Each arm of a crop-spraying multirotor swings sideways on a fixed root between two hub plates 44 mm apart; 1,200 roots are needed a year. Measured from the joint's face on the arm's axis, x outward, both plates have 3.4 mm holes at x -22.5 and -37, y ±16.5; the arm's two knuckles, 12 mm wide and 27.9 mm high, are centred at x -12, y ±16, and one of them turns on an upright 6 mm pin, knurled for 8 mm at its lower end, which stands at +16 on half the arms and at -16 on the others. A plug of 15.5 x 8.5 mm section passes along the axis, followed by a sealing bush for a 19 mm hole in a 7 mm wall, while lift bends the joint with 34 N m about an edge 21.5 mm above the axis, and spray wets it.

A fork suits the knuckles: a slot 28 mm high leaves them 0.1 mm of play and leaves jaws 8 mm thick above and below. About the upper edge, 34 N m pulls on the pin with 34 / 0.0215 = 1.6 kN. Even if one jaw took it all, the bearing stress would be 1,600 / (6 x 8) = 33 MPa, which 6061 carries easily.

Both pin holes are drilled in every root, so one piece serves left and right arms and all 1,200 run as one job. The pin's knurl grips in the lower jaw.

Behind the fork, a 7 mm wall has the 19 mm bore; the plug's diagonal is 17.7 mm. Its two ends take the front M3 threads, top and bottom, and cheeks 9 mm thick behind it take the rear ones. The pocket between the cheeks is open at the back, and its 5.7 mm corners suit a 10 mm cutter. The root is milled from bar in three set-ups and anodised.

CAD program (OpenSCAD, mm):

```openscad
// Arm root. A fork for the arm's two knuckles, with a pin hole on either side: one piece serves both hands.

$fn = 96;
eps = 0.01;

HUB_GAP = 44;
FOLD_PIN = [-12, 16];
KNUCKLE_R = 6;
FORK_H = 28;
FORK_DEEP = 19;
FOLD_PIN_D = 6;
ROOT_W = 44;
ROOT_LONG = 40.5;
ROOT_BULKHEAD = 7;
ROOT_WALL = 3;
INDEX_SCREWS = [[-22.5, -16.5], [-22.5, 16.5]];
REAR_SCREWS = [[-37, -16.5], [-37, 16.5]];
POCKET_R = 5.7;
CABLE_BORE = 19;
TAP_DEEP = 7.5;
DRILL_DEEP = 9.5;
M3 = 3;
M3_PITCH = 0.5;

FOLD_PINS = [FOLD_PIN, [FOLD_PIN.x, -FOLD_PIN.y]];

function unit(v) = v / norm(v);
function xy(p) = [p.x, p.y];

// The arc that rounds corner p, between its neighbours a and b.
function corner(a, p, b, r) =
    let (
        back = unit(a - p),
        on = unit(b - p),
        half = acos(back * on) / 2,
        centre = p + unit(back + on) * r / sin(half),
        first = p + back * r / tan(half) - centre,
        last = p + on * r / tan(half) - centre,
        start = atan2(first.y, first.x),
        turn = sign(cross(first, last)) * (180 - 2 * half),
        steps = ceil($fn / 4)
    )
    [for (i = [0 : steps])
        let (angle = start + turn * i / steps)
        centre + r * [cos(angle), sin(angle)]];

// A face through the corners [x, y, radius].
module outline(points) {
    n = len(points);
    polygon([
        for (k = [0 : n - 1])
            each corner(xy(points[(k + n - 1) % n]), xy(points[k]), xy(points[(k + 1) % n]), points[k][2])
    ]);
}

// A whole outline from its half on +y.
function mirrored(half) = concat(
    half,
    [for (i = [len(half) - 1 : -1 : 0]) [half[i].x, -half[i].y, half[i][2]]]
);

// Blind tapped holes down from z = 0, each ending in the drill's point.
module tapped(spots, d, pitch, thread = TAP_DEEP, drilled = DRILL_DEEP) {
    r = (d - pitch) / 2;
    for (p = spots)
        translate(p)
            rotate_extrude()
                polygon([
                    [0, eps], [d / 2, eps], [d / 2, -thread], [r, -thread],
                    [r, -drilled], [0, -drilled - r * tan(20)]
                ]);
}

module root_plan() {
    side = ROOT_W / 2;
    inner = ROOT_W / 2 - ROOT_WALL;
    back = -FORK_DEEP - ROOT_BULKHEAD;
    outline(mirrored([
        [0, side, KNUCKLE_R],
        [-ROOT_LONG, side, 3],
        [-ROOT_LONG, inner - 6, 3],
        [back, inner - 6, POCKET_R]
    ]));
}

module root() {
    difference() {
        linear_extrude(HUB_GAP, center = true)
            root_plan();

        // fork
        translate([-FORK_DEEP, -ROOT_W, -FORK_H / 2])
            cube([FORK_DEEP + eps, 2 * ROOT_W, FORK_H]);

        // cable bore
        translate([-FORK_DEEP - ROOT_BULKHEAD - 1, 0, 0])
            rotate([0, 90, 0])
                cylinder(d = CABLE_BORE, h = ROOT_BULKHEAD + 1 + eps);

        // fold pins
        for (p = FOLD_PINS)
            translate(p)
                cylinder(d = FOLD_PIN_D, h = HUB_GAP + 2 * eps, center = true);

        // screws, from above and below
        for (side = [0, 1])
            mirror([0, 0, side])
                translate([0, 0, HUB_GAP / 2])
                    tapped(concat(INDEX_SCREWS, REAR_SCREWS), M3, M3_PITCH);
    }
}

root();
```
